A piston and the wedge block that it moves are joined by this part, with an M4 screw through the middle clamping all three at 2.5 kN. Datum: the top face of the block.

- Block: socket 5.9 mm across and 1.7 mm deep, its mouth chamfered to 6.3 mm.
- Piston: socket 8 mm across and 4 mm deep; the socket's floor lies 21.95 mm above the datum.
- In between, the part slides 7 mm through a bronze bush of 8 mm bore, which may close by 0.02 mm, and an 8 × 12 × 3 mm lip seal. It is pushed through both from the piston side.
- A 6 × 1 mm O-ring must seal it in the piston.
- Side load: 840 N, 3.75 mm below the datum; the bush's middle is then 10.95 mm above it.
- Two million cycles; 1,000 a year.

Seal and bush want a hard, smooth, rust-free surface, so this is stainless 420, turned, hardened and ground to 7.96 mm. That leaves play even when the bush has closed.

Bending at the bush is 840 × 14.7 = 12.3 N·m, about 270 MPa with the 4.2 mm hole for the screw. The shoulder on the block is tighter still. Between the socket's chamfer and the rod's lead-in cone only 7 mm² bears, so the clamp load gives some 360 MPa. Hardening covers both.

The 20° cone at the lower end opens the seal's lips as the rod is pushed through. A spigot, 5.8 mm across and 1.5 mm long, centres the block without touching the bottom of its socket. Near the piston end a groove 1.3 mm wide on a 6.4 mm root holds the O-ring, squeezed 20% in the 8 mm socket.

The model, in CadQuery:

```python
"""Rod. Clamped between piston and driver by the screw that runs through it."""

import math
import cadquery as cq

LEAD_ANGLE, LEAD = 20, 0.5  # cones that a seal is pushed over: from the axis, and their rise a side
LEAD_SLOPE = math.tan(math.radians(LEAD_ANGLE))
LEAD_L = LEAD / LEAD_SLOPE
EDGE = 0.3  # broken edges and lead-ins
BODY_H = 50
BODY_Z = 26.5  # its underside above the finger soles
SLOT_H = 13.5
STROKE = 7
PLUG_SUNK = 4
PLUG_T = 5.6
PLUG_FLANGE_T = 1.4
PISTON_LAND = 1
PISTON_HUB_H = 1.5
PISTON_SOCKET_H = 4
PISTON_GROOVE_W = 2.6
GUIDE_GROOVE_W = 2.6
SOCKET_GROOVE_D = 6.4
SOCKET_GROOVE_W = 1.3
SOCKET_LAND = 1
ROD_D, ROD_BORE, ROD_SPIGOT_D, ROD_SPIGOT_H, ROD_SPIGOT_EDGE = 8, 4.2, 5.8, 1.5, 0.4
ROD_PLAY = 0.04  # the bush closes by 0.02 at most when it is pressed in
PLUG_SEAT = BODY_H - PLUG_SUNK - PLUG_FLANGE_T
PLUG_SPIGOT_H = PLUG_T - PLUG_FLANGE_T
PISTON_T = 3 * PISTON_LAND + PISTON_GROOVE_W + GUIDE_GROOVE_W
PISTON_H = PISTON_T + PISTON_HUB_H
BORE_FLOOR = PLUG_SEAT - PLUG_SPIGOT_H - STROKE - PISTON_H
CHANNEL_H = 2.5
JAW_Z = BODY_Z + (SLOT_H - CHANNEL_H) / 2
DRIVER_H = 7.5
LIFT = 1.7  # the piston above its open stop
DRIVER_Z = JAW_Z - STROKE / 2 + LIFT
PISTON_Z = BODY_Z + BORE_FLOOR + LIFT
ROD_L = PISTON_Z + PISTON_SOCKET_H - DRIVER_Z - DRIVER_H / 2


def turned(outline):
    """The solid of an outline of (radius, z) about the z axis."""
    return cq.Workplane("XZ").polyline(outline).close().revolve(360, (0, 0, 0), (0, 1, 0))


def rod_outline(stock=0):
    """(radius, z) from the spigot's end to the piston end; z = 0 at the shoulder, where a cone opens the lip of the rod seal."""
    r, spigot, edge = (ROD_D - ROD_PLAY) / 2 + stock, ROD_SPIGOT_D / 2, ROD_SPIGOT_EDGE
    return [(spigot - edge, -ROD_SPIGOT_H), (spigot, edge - ROD_SPIGOT_H), (spigot, 0), (r - LEAD, 0), (r, LEAD_L), (r, ROD_L - EDGE - stock), (r - EDGE - stock, ROD_L)]


groove = (
    cq.Workplane("XY", origin=(0, 0, ROD_L - SOCKET_LAND))
    .circle(ROD_D / 2)
    .circle(SOCKET_GROOVE_D / 2)
    .extrude(-SOCKET_GROOVE_W)
)

rod = (
    turned([(0, -ROD_SPIGOT_H), *rod_outline(), (0, ROD_L)])
    .faces(">Z")
    .workplane(origin=(0, 0, ROD_L))
    .hole(ROD_BORE)
    .cut(groove)
)

result = rod
```
